- Closes a bracket's saddle over a linear ball bushing, 12 across and 19 long, on a 3D printer's bed lift.
- Datum: the bushing's centre. The saddle's flat top lies in the plane of the axis.
- Screw pilots in the saddle, as (along, across): (0, 12.5), (0, -12.5), (-7, 12), (7, -12), for 2.9 thread-forming screws.
- An acrylic arm, 5 thick, lies flat on the cap, 9 above the axis. It is held through the first two positions.
- The bushing must stay clamped while the arm is off.
- The bushing carries about 20 N, sideways along the saddle's top.
- Four to a printer: 12,000 yearly.

The arm's screws could hold this cap alone, but then the bushing would come loose whenever the arm is taken off. So the cap has two pairs of ears. The tall pair reaches the arm's face and takes its long screws. The low pair is 5.2 high, so its screw heads stay about 1 below the arm.

The cap is 8.7 high and sits 0.3 off the saddle. With a seat of 11.97, the screws squeeze the bushing before the faces can meet. The seat is 19.2 long between two lips, which hold the bushing endways with 0.2 of play.

It is ABS, moulded in a plain two-plate mould: seat and screw holes all open along one direction. The holes taper from 3.5, still clear of a 2.9 screw.

The part in build123d (millimetres):

```python
"""Z cap. A bearing cap with two low ears more, which hold it shut while the arm is off. Its underside is z = 0, which lies 0.3 above the bushing's axis."""

import math
from build123d import *

DRAFT = 1
FINE_DRAFT = 0.6
CORED_CLEAR = 3.5  # M3 clearance at the wide end of a core pin
GRIP = 0.03  # a plastic seat is this much smaller than the steel in it
NIP = 0.3  # left open in a clamp, so that its screws squeeze what it holds
ROD_D, BUSH_D, BUSH_L = 6, 12, 19
CAP_L, CAP_W, CAP_H, EAR_PITCH, EAR_D = 24, 18, 9, 25, 7.6
Z_CAP_EAR, Z_CAP_EAR_H = (7, 12), 5.2  # the Z caps' second pair of ears
RIGHT, LEFT, FRONT, BACK, UP, DOWN = (Vector(v) for v in ((1, 0, 0), (-1, 0, 0), (0, -1, 0), (0, 1, 0), (0, 0, 1), (0, 0, -1)))
CUT = Mode.SUBTRACT


def span(x0, x1, y0, y1, radius=0, mode=Mode.ADD):
    """A rectangle between two corners, in the open sketch."""
    with Locations(((x0 + x1) / 2, (y0 + y1) / 2)):
        if radius:
            RectangleRounded(abs(x1 - x0), abs(y1 - y0), radius, mode=mode)
        else:
            Rectangle(abs(x1 - x0), abs(y1 - y0), mode=mode)


def pair(pitch, y=0):
    return [(-pitch / 2, y), (pitch / 2, y)]


def pull(sketch, z0, z1, draft=DRAFT, mode=Mode.ADD):
    """Extrudes a sketch from z0 to z1, narrowing by the draft."""
    for face in sketch.faces():
        solid = Solid.extrude_taper(face if face.normal_at().Z > 0 else -face, (0, 0, abs(z1 - z0)), draft)
        add((solid if z1 > z0 else solid.mirror(Plane.XY)).translate((0, 0, z0)), mode=mode)


def rib(x0, x1, y0, y1, z0, z1, draft=DRAFT, mode=Mode.ADD):
    """A rectangular rib, wall or pocket with draft, rooted at z0."""
    with BuildSketch() as root:
        span(x0, x1, y0, y1)
    pull(root.sketch, z0, z1, draft, mode)


def boss(points, d, z0, z1, draft=DRAFT, mode=Mode.ADD):
    """Round bosses with draft, rooted at z0."""
    for x, y in points:
        root = Plane((x, y, z0), z_dir=(0, 0, z1 - z0))
        add(Solid.make_cone(d / 2, d / 2 - abs(z1 - z0) * math.tan(math.radians(draft)), abs(z1 - z0), root), mode=mode)


def bore(start, way, d, depth, mode=CUT):
    """A round hole (or pin) from a point, along any direction."""
    add(Solid.make_cylinder(d / 2, depth, Plane(start, z_dir=way)), mode=mode)


def cored(points, d, wide, narrow):
    """Moulded holes: d across at one end, with a core pin's draft."""
    boss(points, d, wide, narrow, FINE_DRAFT, CUT)


def slab(x0, x1, y0, y1, z0, z1, mode=Mode.ADD):
    add(Solid.make_box(x1 - x0, y1 - y0, z1 - z0, Plane((x0, y0, z0))), mode=mode)


def ears(points):
    return [(x, y + dy) for x, y in points for dy in (-EAR_PITCH / 2, EAR_PITCH / 2)]


def low_ears(points):
    return [(x - way * Z_CAP_EAR[0], y + way * Z_CAP_EAR[1]) for x, y in points for way in (-1, 1)]


def bush_seats(points, z):
    """LM6UU seats between two lips, and the rod's way through them."""
    for x, y in points:
        bore((x - BUSH_L / 2 - 0.1, y, z), RIGHT, BUSH_D - GRIP, BUSH_L + 0.2)
        bore((x - CAP_L / 2 - 0.5, y, z), RIGHT, ROD_D + 2, CAP_L + 1)


def make_bearing_cap():
    top = CAP_H - NIP
    with BuildPart() as cap:
        rib(-CAP_L / 2, CAP_L / 2, -CAP_W / 2, CAP_W / 2, 0, top)
        chamfer(cap.edges().group_by(Axis.Z)[-1].filter_by(Axis.X), 4.4)
        for x, _ in pair(6):
            slab(x - 0.8, x + 0.8, -CAP_W / 2, CAP_W / 2, top - 1.4, top, CUT)
        rib(-2, 2, -EAR_PITCH / 2, EAR_PITCH / 2, 0, top - 2)
        boss(ears([(0, 0)]), EAR_D, 0, top)
        bush_seats([(0, 0)], -NIP)
        cored(ears([(0, 0)]), CORED_CLEAR, top, 0)
    return cap.part


with BuildPart() as cap:
    add(make_bearing_cap())
    boss(low_ears([(0, 0)]), EAR_D, 0, Z_CAP_EAR_H)
    cored(low_ears([(0, 0)]), CORED_CLEAR, Z_CAP_EAR_H, 0)

result = cap.part
```
